One blade of a two-blade folding drone propeller that turns anticlockwise, seen from above. 800 a year.

- It pivots on an upright 12 mm bush, 45 mm from the rotor's axis.
- Two hub plates stand 14 mm apart. Washers and a spring, 27 mm across at most, take 2 mm of that.
- Each rotor must lift 18 kg at about 2,150 rpm, with a motor good for 11 N m lasting, and 36 kg at 3,000 rpm.
- The next rotor's axis is 1,315 mm away, and blade tips must not meet.
- It folds by at least 100 degrees each way, by hand. Stop bars between the plates have their faces 25 mm inboard of the bush and are 34 mm wide.
- Outdoors, -10 to 40 °C.
- All blades must match, for balance.

Low hover power wants a long blade. At 577 mm from the bush, two rotors pass about 70 mm apart. The chord is 82 mm at 18 degrees of pitch near the root, falling to about 7 degrees near the tip, where the air meets it faster.

Twist and camber must repeat, so it is moulded, in PPS-GF40 for stiffness and low water uptake.

The root fills the 12 mm left between the washers. It pulls with about 5.3 kN at 3,000 rpm. A solid lump would sink and trap voids, so three 2.6 mm grooves core it from below, along the pull. They leave webs of about 6 mm, close to the blade's own 6.5 mm. Round the bush only seven blind 2 mm holes core the eye, so the webs between them still carry load to its rim.

The cuff runs into the neck on a 20 degree ramp. The eye, at an estimated 110 MPa, needs a spin test.

The model, in CadQuery:

```python
"""Propeller blade CCW."""

import math
import cadquery as cq

BLADE_ROOT_T, BLADE_ROOT_R, BLADE_CUFF, CUFF_RAMP = 12, 15, 36, 20
GROOVE_W, GROOVE_PITCH, GROOVE_TOP, GROOVE_L = 2.6, 8.5, 2.4, 100  # they core the root from below, along its load
GROOVE_FROM = {1: 8, 0: 10, -1: 8}
EYE_CORE_D, EYE_CORE_R, EYE_CORE_ANGLES = 2, 11.5, range(81, 280, 33)  # blind holes core the eye, and the webs between them pass the bush's load to its rim
GROOVE_RAMPS = {1: (66, 6), 0: (56, 8), -1: (36, 10)}  # where each begins to run out into the neck, and at what angle
BLADE_BUSH_D = 12
BLADE_ROWS = [
    (20, 14.4, 0, -14.4, 0, 11.6, 1),
    (38, 15, 1, -15, -1, 10.2, 0.9),
    (56, 21, 5, -23, -5, 7.5, 0.5),
    (80, 28, 8.5, -39, -13, 6.5, 0.1),
    (105, 30, 9.5, -48, -16.5, 6.5, 0),
    (135, 30, 9.5, -46.5, -16, 6.4, 0),
    (185, 29, 8.5, -41, -13, 6.3, 0),
    (255, 26, 6.5, -35, -9, 5.9, 0),
    (355, 21, 3.5, -28, -5.5, 4.9, 0),
    (455, 15, 0.5, -23, -5, 3.7, 0),
    (520, 9, -1.5, -20, -5, 2.8, 0),
    (558, 2, -3.5, -17, -5.5, 2.2, 0),
    (577, -5, -5, -14, -6, 1.6, 0),
]
TRAILING_EDGE, CAMBER = 0.8, 0.035  # with these thicknesses the neck bears 60 MPa at 3000 rpm, and flutter begins above 4000 rpm


def sin(degrees):
    return math.sin(math.radians(degrees))


def cos(degrees):
    return math.cos(math.radians(degrees))


def tan(degrees):
    return math.tan(math.radians(degrees))


def section_point(row, s, side):
    """At share s of the chord, on the back (1), the mean line (0) or the face (-1) of a cambered section, which roundness blends into the oval of the neck."""
    x, lead_y, lead_z, trail_y, trail_z, thick, roundness = row
    chord = cq.Vector(0, trail_y - lead_y, trail_z - lead_z)
    up = cq.Vector(0, chord.z, -chord.y).normalized()
    naca = 5 * (0.2969 * s**0.5 - 0.126 * s - 0.3516 * s**2 + 0.2843 * s**3 - 0.1036 * s**4)
    shape = naca + roundness * (math.sqrt(s * (1 - s)) - naca)
    half = (thick - TRAILING_EDGE) * shape + TRAILING_EDGE / 2 * min(1, 4 * s**0.5)
    return cq.Vector(x, lead_y, lead_z) + chord * s + up * (side * half + 4 * CAMBER * (1 - roundness) * chord.Length * s * (1 - s))


def aerofoil(row):
    steps = [(1 - cos(180 * k / 10)) / 2 for k in range(11)]
    points = [*(section_point(row, s, 1) for s in reversed(steps)), *(section_point(row, s, -1) for s in steps[1:])]
    curve = cq.Edge.makeSpline(points, parameters=list(range(len(points))))
    nose, end = len(steps) - 1, len(points) - 1
    return cq.Wire.assembleEdges([curve.trim(0, nose), curve.trim(nose, end), cq.Edge.makeLine(points[-1], points[0])])


def blade_wing():
    return cq.Workplane(obj=cq.Solid.makeLoft([aerofoil(row) for row in BLADE_ROWS]))


def blade_cuff():
    """It carries 5.3 kN; its end runs out into the neck on a ramp."""
    heel = BLADE_ROOT_R - 1.5  # leaves a flat for the gate
    outline = (
        cq.Sketch()
        .rect(BLADE_CUFF + BLADE_ROOT_R, 2 * BLADE_ROOT_R)
        .vertices("<X")
        .fillet(heel)
        .reset()
        .vertices(">X")
        .fillet(3)
        .reset()
    )
    cuff = (
        cq.Workplane("XY", origin=((BLADE_CUFF - BLADE_ROOT_R) / 2, 0, 0))
        .placeSketch(outline)
        .extrude(BLADE_ROOT_T / 2, taper=1.5)
        .mirror("XY", union=True)
    )
    back, tip = -2 * BLADE_ROOT_R, BLADE_CUFF + BLADE_ROOT_T / 6 / tan(CUFF_RAMP)
    rise = (tip - back) * tan(CUFF_RAMP)
    wedge = (
        cq.Workplane("XZ")
        .polyline([(tip, 0), (back, rise), (back, -rise)])
        .close()
        .extrude(2 * BLADE_ROOT_R, both=True)
    )
    return cuff.intersect(wedge)


def blade_cores():
    """The bush's hole, blind holes on a circle round it, and three grooves that begin beyond it and run out in the neck."""
    under = -BLADE_ROOT_T / 2 - 1
    cores = (
        cq.Workplane("XY", origin=(0, 0, under))
        .pushPoints([(EYE_CORE_R * cos(a), EYE_CORE_R * sin(a)) for a in EYE_CORE_ANGLES])
        .circle(EYE_CORE_D / 2)
        .extrude(GROOVE_TOP - under, taper=0.7)
    )
    for k, start in GROOVE_FROM.items():
        x, slope = GROOVE_RAMPS[k]
        ramp = (
            cq.Workplane("XY")
            .box(2 * GROOVE_L, 2 * GROOVE_W, 2 * BLADE_ROOT_T, centered=(True, True, False))
            .rotate((0, 0, 0), (0, 1, 0), slope)
            .translate((x, k * GROOVE_PITCH, GROOVE_TOP))
        )
        groove = (
            cq.Workplane("XY", origin=((start + GROOVE_L) / 2, k * GROOVE_PITCH, under))
            .slot2D(GROOVE_L - start + GROOVE_W, GROOVE_W)
            .extrude(GROOVE_TOP - under, taper=0.7)
            .cut(ramp)
        )
        cores = cores.union(groove)
    bush = (
        cq.Workplane("XY", origin=(0, 0, -BLADE_ROOT_T / 2))
        .circle(BLADE_BUSH_D / 2 + 0.06 + BLADE_ROOT_T * tan(0.55))
        .extrude(BLADE_ROOT_T, taper=0.55)
    )
    return cores.union(bush)


def make_blade_ccw():
    """The axis of its bush is z, its span +x, and its leading edge +y."""
    return blade_cuff().union(blade_wing()).cut(blade_cores())


result = make_blade_ccw()
```
